Three upright posts form the robot's mast, 120 a year. Two of them are also the track for the lift's guide rollers. The front rollers have 90° grooves and the rear ones are 45° cones; their flanks run 25 mm from the post's axis, at 45° to the forward direction, and the groove's root is rounded to 5 mm. Measured from the base plate's top, the closing plate on top lies at 689 mm, and cross plates tie the posts together at 260 to 272 mm and 677 to 689 mm. One roller presses with up to 8 kN, anywhere between 80 and 570 mm. On each of the two track posts the upper and lower rollers are 215 mm apart and press opposite ways. The mast is held only at its base plate. Concrete grit and water get onto the running faces, and the posts will be welded to the base plate and the cross plates; the closing plate is bolted to the upper cross plate.

Flanks at 25 mm from the axis and 45° to the front describe a 50 mm square standing on its corner. So a plain square tube can be post and track at once, with no rail to machine or fasten. I saw it from S355, 689 mm long, with square ends.

The corner radius is 6 mm, more than the groove's 5 mm, so the rollers bear on the flats and not on the corner.

The mast stands free above its base plate, so the cross plates share load among the posts but don't prop them. The two opposed rollers on a post, 8 kN each and 215 mm apart, give 1,720 N m, and I let that post carry it alone. Across the diagonal the tube has about 8,800 mm³, so the stress is 195 MPa, against a yield strength of 355 MPa.

Bending alone would allow a thinner wall. I keep 5 mm because the rollers press on a narrow strip of each flat and would work a thin wall in and out.

CAD program (FreeCAD, mm):

```python
"""Mast post. It stands on z = 0, the base plate's top. Its flats are drawn along x and y; in the mast it is turned by 45 degrees about z."""

import FreeCAD as App
import Part
from FreeCAD import Vector

SLED_TOP = 415
POST = 50
POST_WALL = 5
POST_R = 6
FOOT_T = 15
MAST_Z0, MAST_Z1 = SLED_TOP + FOOT_T, 1119


def square_bar(size, radius, length):
    """A square bar about the z axis, its upright edges rounded by radius."""
    bar = Part.makeBox(size, size, length, Vector(-size / 2, -size / 2, 0))
    upright = [e for e in bar.Edges if e.BoundBox.ZLength > length / 2]
    return bar.makeFillet(radius, upright)


def square_tube(size, wall, radius, length):
    return square_bar(size, radius, length).cut(square_bar(size - 2 * wall, radius - wall, length))


result = square_tube(POST, POST_WALL, POST_R, MAST_Z1 - MAST_Z0)
Part.show(result)
```
